A vacuum gripper makes its vacuum with a jet of compressed air. This part forms the jet. It sits in a plastic block; measure from the block's shoulder, along the flow.

- Supply: 6 bar, at most 350 l/min of free air
- Upstream of the shoulder: a recess 11.8 mm in diameter; the valve's nose ends 2.5 mm before the shoulder
- Downstream: a 10 mm reamed bore, 14 mm long, with a 20° lead-in of 1.3 mm; then an open chamber of 12 mm
- Air drawn from the cartons enters the chamber from the side, centred at 22 mm
- The mixing tube's mouth is at 24 mm, 9 mm wide, narrowing to 5.8 mm
- No supply air may leak past into the chamber
- It must come out for cleaning once the valve is removed
- 5,000 a year

The air limit sets the throat. At 6 bar a 2.2 mm hole passes about 310 l/min without losses, so it stays under 350.

At this pressure a plain hole would let the air burst outward as it leaves. I widen the passage from 2.2 to 3 mm over the last 4 mm. The area grows 1.86 times, which brings the jet to about Mach 2.1 and keeps it narrow as it enters the mixing tube. The flow test has to confirm the vacuum.

I turn it from C360 brass, which cuts cleanly at so small a throat. A head 2 mm thick rests on the shoulder; air pressure pushes it there and the valve stops it from backing out, so it needs no thread to hold it. An O-ring with 0.3 mm of squeeze seals the 10 mm bore.

With a smooth inlet it couldn't be pulled out for cleaning: the head has only 0.05 mm of room round it, and the O-ring grips the bore. So I tap the 5 mm inlet M6, 5 mm deep from the head's face. Once the valve is removed, a long M6 screw draws the nozzle out. The thread ends 2 mm before the O-ring's groove, so the wall under the ring stays whole.

The tip ends 22 mm past the shoulder, 2 mm before the mixing tube. Outside, it tapers to 4.6 mm so that the drawn air can flow round it.

The part in CadQuery (millimetres):

```python
"""Nozzle."""

import cadquery as cq

SLIP = 0.04  # off the diameter of a pilot


class BLOCK:
    """The nozzle's place in the block."""
    valve_end, suction_x = -12, 12  # the head's upstream face and the tip, along the air
    nozzle, nozzle_head = 10, 2  # diameter of the bore, and thickness of the head


class JET:
    """The Laval nozzle widens from its throat to its mouth, for Mach 2.1."""
    throat, mouth, cone, lip = 2.2, 3, 4, 0.8


def turned(*corners):
    """The half section of (r, z) corners, revolved about z."""
    return cq.Workplane("XZ").polyline(corners).close().revolve(360, (0, 0, 0), (0, 1, 0))


RING_AT = 8
PULL_THREAD = (6, 5)  # M6 and its depth, in the inlet: a long screw draws the nozzle out for cleaning. Drawn plain, at the major diameter


def ring_groove(bore, at=RING_AT):
    """For a 1.5 O-ring, squeezed by a fifth."""
    r, root = (bore - SLIP) / 2, bore / 2 - 1.2
    return [(r, at - 1), (root, at - 1), (root, at + 1), (r, at + 1)]


def nozzle_section():
    """Its throat passes 270 Nl/min at 6 bar, and the cone behind it makes the jet supersonic. The air seats its head, and the valve keeps it in. z runs with the air, from the head's upstream face, which lies 2 mm before the block's shoulder"""
    r, tip = (BLOCK.nozzle - SLIP) / 2, BLOCK.suction_x - BLOCK.valve_end
    d, deep = PULL_THREAD
    return [(2.5, deep), (d / 2, deep), (d / 2, 0), (5.85, 0), (5.85, BLOCK.nozzle_head), (r, BLOCK.nozzle_head), *ring_groove(BLOCK.nozzle), (r, 15), (JET.mouth / 2 + JET.lip, tip),
            (JET.mouth / 2, tip), (JET.throat / 2, tip - JET.cone), (JET.throat / 2, 15.84), (2.5, 15)]


result = turned(*nozzle_section())
```
